Lower shell of a toy quadcopter. It closes the chassis, houses the battery and carries the cage. Sizes in mm; z up from the craft's centre, nose toward -y.

- Chassis: round-ended, 72 x 27, at mid-length 31 wide over a length of 19.6 and 35 wide over 11; seam z -1.3. Pods 9.3 across at (±35.5, ±33.5), arms 5.5 wide at 45°. Outside each pod a catch 2 wide, top z 1.8, reaching 5.15 from its axis. Bosses at (±9, ±22.5), z 2, for 1.4 x 4 screws.
- Motors: 7 mm cans down to z -10; leads leave inward.
- Cage cups on the motor axes: bore 6.8, from z -13.8 to -15.5; screws 1.2 x 4 from below.
- Battery: 17 x 38 x 6.5, top z -3.95, a plug 6.2 wide lying on it; thermistor at (-5.8, -13). Board sockets above reach down to z -1.
- Door: 18 x 40 plus 8 x 60, seats z -10.2, screws 1.7 x 6 at (0, ±26.5).
- Charging socket: 5 square, x 9.1 to 16.2, then a round nose of 4.8, centre z -1.3; takes a push.
- Light bands: lower edge z 0.3.

Knocks on the cage arrive at the four cups, so each pod must hold to the chassis by itself. A snap loop beside each pod does that without a screw; four screws hold the middle. PA6 is tough enough for the loops and fills 0.85 mm walls. All openings lie along the draw, so the mould needs no slides.

- The pods' lower halves stop each can at z -10.2, which leaves it 0.2 mm. A bulge on the inner side gives the leads a way up to the arm.
- Spigots of 6.6 mm enter the cups with 0.1 mm of play all round. A boss inside each takes the cage screw.
- The battery bay's end walls lean in and centre the cell as it enters. A 0.65 mm roof keeps the cell off the board's sockets; a slot of 8.3 mm in it takes the plug and leads.
- Two cheeks and a back wall cradle the charging socket. The wall stands 0.15 mm behind it and backs up the board against a hard push of the plug.
- Door bosses hang on ribs that run from wall to wall.

The part in FreeCAD (millimetres):

```python
"""Belly."""

import math
import FreeCAD as App
import Part
from FreeCAD import Vector

DRAFT = 0.7
WALL = 0.85  # frame, belly and door
PLAY = 0.1
GRIP = 0.09  # interference on the motor cans and shafts
LATCH_PLAY = 0.15  # behind each catch
CAGE_PILOT = 0.95
MOTOR_X = 35.5
MOTOR_Y = 33.5
MOTOR_D = 7
MOTOR_L = 20
MOTOR_FACE = 10
BODY_L = 72
BODY_W = 27
SOLE = 7.2
BAND_LOW = 0.3
SPLIT = -1.3  # seam between frame and belly
BELLY_LOW = -12.8
BELLY_R = 9
ARM_ANGLE = 45
ARM_L = 36
ARM_W = 5.5
ARM_FLOOR = 0.9
FLANK = (31, 19.6)
FLANK_LOW = -11.5
BLISTER = (35, 11)
BLISTER_LOW = -9.5
POD_D = 9.3
POD_LOW = -13.8
POD_BORE = MOTOR_D - GRIP  # bore of the frame's pods, which grip the cans; here it only places the slots
POD_WINDOW_W = 2.2
LOWER_WINDOW = -5.6
FOOT_D = 6.6  # spigot under each pod, screwed into its cup
FOOT_L = 1.7
FOOT_BOSS = (2.6, -12.1)  # diameter and top
DUCT_R = 5.1
BULGE_W = 3.2  # way for the leads up the pod's inner side, wide so that the belly closes over them without touching them
LOOP_W = 4.6
LOOP_TOP = 3
LOOP_LOW = -7.5
CATCH_W = 2.2
CATCH_Z = 1.8
PANEL = (12.4, -2.2)  # blank panel in the belly's nose: width, upper edge
JACK_D = 4.8  # nose of the charging socket in the left flank
JACK_PLAY = 0.25
SEAM_W = 0.5
SEAM_DEEP = 0.2
BOARD_Z = 1.2
BOARD_T = 0.8
BOARD_TOP = BOARD_Z + BOARD_T
BELLY_SCREWS = [(x, y) for x in (-9, 9) for y in (-22.5, 22.5)]
DOOR_SCREWS = [(0, -26.5), (0, 26.5)]
DOOR_PILOT = 1.35
DOOR_BOSS = (3.6, 6)  # diameter, depth of its pilot
SCREW_HOLE = 1.6
WELL_D = 3.1
DOOR = (18, 40)
DOOR_EAR = (8, 60)
DOOR_SEAT = -10.2
BRACKETS_Y = (-7.5, 7.5)  # carry the roof of the bay
BRACKET_W = 2.4
ROOF_T = 0.65
BAY_L = 39  # between the end walls, at the roof; they open toward the door
BAY_SLOT = 8.4  # along the whole roof, for the battery plug and its leads
CELL = (17, 38, 6.5)  # a 36 mm cell and its protection board
PAD_SQUEEZED = 1.5  # the pad gives as the cell swells by a tenth
CELL_TOP = BELLY_LOW + WALL + PAD_SQUEEZED + CELL[2]
THERMISTOR_AT = (-5.8, -17.4)  # its leads in the board
THERMISTOR = (1.8, 4.4, 1.4)  # bead, how far behind the leads it lies on the cell, pitch of the leads
JACK_BODY = (9.1, 16.2, 5)  # from x, to x, square
CRADLE_TOP = SPLIT - PLAY  # ribs of the belly behind and beside the socket
MOTOR_LOW = MOTOR_FACE - MOTOR_L
CORNERS = [(-1, -1), (-1, 1), (1, 1), (1, -1)]  # front right, rear right, rear left, front left
PODS = [App.Placement(Vector(sx * MOTOR_X, sy * MOTOR_Y, 0), App.Rotation(Vector(0, 0, 1), math.degrees(math.atan2(sy * math.sin(math.radians(ARM_ANGLE)), sx * math.cos(math.radians(ARM_ANGLE)))))) for sx, sy in CORNERS]
LEAN = math.tan(math.radians(DRAFT))


def edges_at(shape, z):
    """The edges centred at the height z."""
    return [e for e in shape.Edges if abs(e.CenterOfMass.z - z) < 0.001]


def stud(d, start, end, draft=DRAFT):
    """A round post or core pin, d across at the height start, that narrows toward end."""
    length = abs(end - start)
    base, axis = Vector(0, 0, start), Vector(0, 0, math.copysign(1, end - start))
    if draft:
        return Part.makeCone(d / 2, d / 2 - length * math.tan(math.radians(draft)), length, base, axis)
    return Part.makeCylinder(d / 2, length, base, axis)


def frustum(a, b):
    """The solid between two level rectangles, each given as half its x, half its y and its height."""
    (x1, y1, z1), (x2, y2, z2) = sorted((a, b), key=lambda r: r[2])
    wedge = Part.makeWedge(-x1, z1, -y1, -y2, -x2, x1, z2, y1, y2, x2)
    return wedge.rotated(Vector(0, 0, 0), Vector(1, 0, 0), 90)


def block(x, y, start, end, draft=DRAFT):
    """A rib or pocket, x by y at the height start, that narrows toward end."""
    less = abs(end - start) * math.tan(math.radians(draft))
    return frustum((x / 2, y / 2, start), (x / 2 - less, y / 2 - less, end))


def pin(d, start, end):
    """A straight pin with a lead-in at its end."""
    post = stud(d, start, end, 0)
    return post.makeChamfer(min(0.3, d / 5), edges_at(post, end))


def seat(d, start, end, lead=0.2):
    """A straight bore with a lead-in at its mouth."""
    return stud(d, start, end, 0).fuse(stud(d + 2 * lead, start, start + math.copysign(lead, end - start), 45))


def hull(z, inset=0):
    """The body's plan at the height z, so far inside its outline."""
    r, y = BODY_W / 2 - inset, (BODY_L - BODY_W) / 2
    return Part.Wire([
        Part.makeLine(Vector(r, -y, z), Vector(r, y, z)),
        Part.makeCircle(r, Vector(0, y, z), Vector(0, 0, 1), 0, 180),
        Part.makeLine(Vector(-r, y, z), Vector(-r, -y, z)),
        Part.makeCircle(r, Vector(0, -y, z), Vector(0, 0, 1), 180, 360),
    ])


def bevelled(size, top, bevel, inset=0):
    """A box on the seam between frame and belly, with the far edges of its two flanks bevelled."""
    end = top - math.copysign(inset, top)
    box = block(size[0] - 2 * inset, size[1] - 2 * inset, SPLIT, end)
    edges = [e for e in edges_at(box, end) if abs(e.Vertexes[0].X - e.Vertexes[1].X) < 0.001]
    return box.makeChamfer(bevel - 0.6 * inset, edges)


def pod_slots(start, end):
    """Three slots in a pod's wall, outward and to both sides, through which the motor shows."""
    slot = block(2.2, POD_WINDOW_W, start, end).translated(Vector(POD_BORE / 2 + 0.8, 0, 0))
    return Part.makeCompound([slot.rotated(Vector(0, 0, 0), Vector(0, 0, 1), a) for a in (-90, 0, 90)])


def waist(more=0):
    """The part of the plan that lies between the arms' outer faces, from the seam up."""
    reach = ARM_W / math.sqrt(2) - MOTOR_X + MOTOR_Y + more
    points = [(BODY_W, -BODY_W - reach), (BODY_W, BODY_W + reach), (0, reach), (-BODY_W, BODY_W + reach), (-BODY_W, -BODY_W - reach), (0, -reach)]
    outline = Part.makePolygon([Vector(x, y, SPLIT) for x, y in points + points[:1]])
    return Part.Face(outline).extrude(Vector(0, 0, SOLE))


def trunk(inset=0):
    """The belly's body before its lower edge is rounded."""
    low = BELLY_LOW + inset
    return Part.makeLoft([hull(BAND_LOW, inset), hull(low, inset + (BAND_LOW - low) * LEAN)], True, True)


def tub(inset=0):
    """The belly's rounded body, so far inside its skin."""
    body = trunk(inset)
    return body.makeFillet(BELLY_R - inset, edges_at(body, BELLY_LOW + inset))


def door_room(more=0):
    """The door's place in the belly, up to its seat."""
    room = block(DOOR[0] + 2 * more, DOOR[1] + 2 * more, BELLY_LOW, DOOR_SEAT, 0)
    room = room.fuse(block(DOOR_EAR[0] + 2 * more, DOOR_EAR[1] + 2 * more, BELLY_LOW, DOOR_SEAT, 0)).removeSplitter()
    return room.makeFillet(1, edges_at(room, (BELLY_LOW + DOOR_SEAT) / 2))


def duct(inset=0):
    """The bulge in which a motor's leads rise to the arm; with inset, the way inside it."""
    out, low = DUCT_R + WALL - inset, MOTOR_LOW - 2.6 - WALL + inset
    points = [(0, SPLIT), (-out - 1, SPLIT), (-out - 1, low + 3.6), (-out + 2, low), (0, low)]
    outline = Part.makePolygon([Vector(x, -ARM_W, z) for x, z in points + points[:1]])
    side = Part.Face(outline).extrude(Vector(0, 2 * ARM_W, 0))
    return block(2 * out + 0.1, BULGE_W + 2 * (WALL - inset), SPLIT, low).common(side)


def bay(more=0):
    """The cell's room, from the door's opening to the roof, so much longer at each end. Its ends lean in, and centre the cell as it enters."""
    slope = (DOOR[1] / 2 + PLAY - BAY_L / 2) / (CELL_TOP - BELLY_LOW)
    rise = lambda z: z - BELLY_LOW
    return frustum(*[(DOOR[0] / 2 + PLAY + more - rise(z) * LEAN, DOOR[1] / 2 + PLAY + more - rise(z) * slope, z) for z in (BELLY_LOW, CELL_TOP + more)])


floor, roof = SPLIT - ARM_FLOOR, CELL_TOP + ROOF_T

pod = stud(POD_D, SPLIT, POD_LOW)
for piece in (
    pin(FOOT_D, POD_LOW, POD_LOW - FOOT_L),
    duct(),
    block(ARM_L, ARM_W, floor, SPLIT, 0).translated(Vector(-ARM_L / 2, 0, 0)),  # the arm's floor
    block(ARM_L / 2, ARM_W - 2 * WALL - 3 * PLAY, SPLIT, SPLIT + 0.5, 0).translated(Vector(-ARM_L / 2 + 1.5, 0, 0)),  # tongue in the frame's channel
    block(2 * WALL + 2 * PLAY, LOOP_W, SPLIT, LOOP_LOW, 2).translated(Vector(POD_D / 2, 0, 0)),  # the snap loop's legs run on down the pod
    block(WALL, LOOP_W, SPLIT, LOOP_TOP, 0.5).translated(Vector(POD_D / 2 + PLAY + WALL / 2, 0, 0)),
):
    pod = pod.fuse(piece).removeSplitter()
for s in (-1, 1):  # bevelled corners
    corner = block(0.7, 0.7, LOOP_LOW, LOOP_TOP, 0).rotated(Vector(0, 0, 0), Vector(0, 0, 1), 45)
    pod = pod.cut(corner.translated(Vector(POD_D / 2 + PLAY + WALL, s * LOOP_W / 2, 0)))
for tool in (
    block(2 * WALL, CATCH_W + 0.25, LOOP_LOW, CATCH_Z + LATCH_PLAY).translated(Vector(POD_D / 2 + WALL - 2 * PLAY, 0, 0)),
    stud(MOTOR_D + 4 * PLAY, SPLIT, MOTOR_LOW - 2 * PLAY),
    stud(MOTOR_D + 1, SPLIT, SPLIT - 0.7, 30),  # lead-in for the can
    stud(FOOT_D - 2 * WALL, MOTOR_LOW, POD_LOW - FOOT_L + WALL),
    duct(WALL),
    block(2.8, BULGE_W + 0.7, SPLIT, SPLIT - 0.8, 30).translated(Vector(-DUCT_R + 1, 0, 0)),  # lead-in for the leads
):
    pod = pod.cut(tool)
pod = pod.fuse(stud(FOOT_BOSS[0], POD_LOW - FOOT_L, FOOT_BOSS[1], 0)).removeSplitter()
pod = pod.cut(seat(CAGE_PILOT, POD_LOW - FOOT_L, FOOT_BOSS[1]))
pod = pod.cut(pod_slots(POD_LOW, LOWER_WINDOW).cut(stud(FOOT_D + 0.2, POD_LOW, MOTOR_LOW, -DRAFT)))

panel_y, panel_low = -DOOR_EAR[1] / 2 - WALL, PANEL[1] - BELLY_R - 3
wide = (PANEL[0] + SEAM_W) / 2
narrow = wide - (BELLY_R + 3) / math.tan(math.radians(89))
points = [(-wide, panel_low), (wide, panel_low), (narrow, PANEL[1]), (-narrow, PANEL[1])]
outline = Part.makePolygon([Vector(x, panel_y, z) for x, z in points + points[:1]])
panel = Part.Face(outline).extrude(Vector(0, -BODY_W, 0))
panel_core = block(PANEL[0] - SEAM_W, 2 * BODY_L, BAND_LOW, BELLY_LOW)
panel_seam = panel.cut(panel_core).cut(tub(SEAM_DEEP))
panel_face = panel.common(panel_core).cut(trunk(SEAM_DEEP))  # the panel's face; its upper seam opens along the mould's draw

back, side = JACK_BODY[0] - LATCH_PLAY - WALL, JACK_BODY[2] / 2 + JACK_PLAY + WALL / 2
# roof, which shields the cell from the sockets
fittings = block(DOOR[0] - 0.4, BAY_L + WALL, CELL_TOP, roof, 0)
pieces = [block(DOOR[0] + 2 * WALL + 3 * PLAY, BRACKET_W, BELLY_LOW, roof).translated(Vector(0, y, 0)) for y in BRACKETS_Y]
pieces.append(bay(ROOF_T).cut(block(BODY_W, BAY_L - 2 * WALL, -BODY_W / 2, BODY_W / 2, 0)))  # end walls of the bay
for s in (-1, 1):  # cradle of the charging socket: two cheeks, and a back that takes the plug's push
    pieces.append(block(BLISTER[0] / 2 - back + 0.3, WALL + 0.15, BELLY_LOW, CRADLE_TOP, 0.5).translated(Vector((back + BLISTER[0] / 2) / 2, s * side, 0)))
pieces.append(block(WALL, 2 * side, CELL_TOP, CRADLE_TOP, 0.5).translated(Vector(back + WALL / 2, 0, 0)))
for piece in pieces:
    fittings = fittings.fuse(piece).removeSplitter()
fittings = fittings.cut(bay())
fittings = fittings.cut(block(BAY_SLOT, BAY_L + 6, SPLIT, BELLY_LOW))
# notch for the thermistor
notch = block(THERMISTOR[0] + 3.4, THERMISTOR[1] + 1, CELL_TOP, roof, 0)
fittings = fittings.cut(notch.translated(Vector(THERMISTOR_AT[0] + 1, THERMISTOR_AT[1] + THERMISTOR[1] - 0.5, 0)))
pieces = [stud(WELL_D + 2 * WALL + 0.1, BELLY_LOW, BOARD_TOP).translated(Vector(x, y, 0)) for x, y in BELLY_SCREWS]
for x, y in DOOR_SCREWS:  # each door boss hangs on a rib from wall to wall
    pieces.append(stud(DOOR_BOSS[0], DOOR_SEAT, DOOR_SEAT + DOOR_BOSS[1] + WALL).translated(Vector(x, y, 0)))
    pieces.append(block(BODY_W, WALL + 0.1, BELLY_LOW, DOOR_SEAT + 3.5).translated(Vector(x, y, 0)))
for piece in pieces:
    fittings = fittings.fuse(piece).removeSplitter()
room = tub(WALL / 2)
for piece in (
    bevelled(FLANK, FLANK_LOW, 1, WALL / 2),
    bevelled(BLISTER, BLISTER_LOW, 1.8, WALL / 2),
    block(BODY_W, BODY_L, BAND_LOW, BOARD_TOP, 0),
):
    room = room.fuse(piece)
fittings = fittings.common(room)

belly = tub().cut(waist(PLAY))
for piece in [bevelled(FLANK, FLANK_LOW, 1), bevelled(BLISTER, BLISTER_LOW, 1.8)] + [pod.transformed(p.toMatrix()) for p in PODS]:
    belly = belly.fuse(piece).removeSplitter()
for tool in (
    tub(WALL),
    bevelled(FLANK, FLANK_LOW, 1, WALL),
    bevelled(BLISTER, BLISTER_LOW, 1.8, WALL),
    panel_seam,
    panel_face,
):
    belly = belly.cut(tool)
belly = belly.fuse(fittings).removeSplitter()
belly = belly.cut(door_room(PLAY))
for x, y in BELLY_SCREWS:
    belly = belly.cut(stud(WELL_D + 0.2, BELLY_LOW, BOARD_TOP - WALL).translated(Vector(x, y, 0)))
    belly = belly.cut(stud(SCREW_HOLE, BOARD_TOP - WALL, BOARD_TOP, 0).translated(Vector(x, y, 0)))
for x, y in DOOR_SCREWS:
    belly = belly.cut(seat(DOOR_PILOT, DOOR_SEAT, DOOR_SEAT + DOOR_BOSS[1]).translated(Vector(x, y, 0)))
# lower half of the charging socket's hole
belly = belly.cut(Part.makeCylinder(JACK_D / 2 + JACK_PLAY, JACK_D, Vector(FLANK[0] / 2, 0, SPLIT), Vector(1, 0, 0)))

result = belly
Part.show(result)
```
